This is the window of a hinged guard door, through which an operator watches a machine's test area.

The door frame is aluminium, with a clear opening 641 mm wide and 646 mm high. A groove runs round the inside, 8 mm deep and 5.5 mm wide, with no rubber in it. Three sides are joined first; the window slides in from the open side, and the fourth side closes the frame.

What it has to do:
- stay clear, and not shatter when struck;
- stay in the groove when pushed in the middle with 100 N;
- fit without strain from 15 to 35 °C.

We need 24 a year.

Impact decides the material: polycarbonate, where glass or acrylic could break. At 5 mm thick it slides along the 5.5 mm groove with 0.25 mm on each face.

From groove bottom to groove bottom the frame measures 657 × 662 mm. I cut the pane to 656 × 661 mm, 1 mm less each way. Over 20 K, polycarbonate grows about 0.6 mm more than aluminium on this length, so the pane never jams against the frame.

Centred, it laps the frame by 7.5 mm on every side. A push of 100 N in the middle bows it about 17 mm by thin-plate theory, which draws opposite edges together by about 1 mm in all. The lap covers that easily, though a push test should confirm it.

The frame holds it all round, so there are no holes to start cracks. The rectangle is routed from stock sheet.

The part in CadQuery (millimetres):

```python
"""Bank door pane."""

import cadquery as cq

TABLE_Z = 770
GUARD_Z = 1570
PROFILE = 40
GUARD_H = GUARD_Z - TABLE_Z
BAY_H = GUARD_H - 2 * PROFILE
SASH_W = 35
SASH_GAP = 2
PANE_T = 5
PANE_GROOVE = 8
DOOR_BAY = (715, BAY_H)  # width and height of the opening

PANE_W, PANE_H = (side - 2 * SASH_GAP - 2 * (SASH_W - PANE_GROOVE) - 1 for side in DOOR_BAY)

result = cq.Workplane("XY").rect(PANE_W, PANE_H).extrude(PANE_T)
```
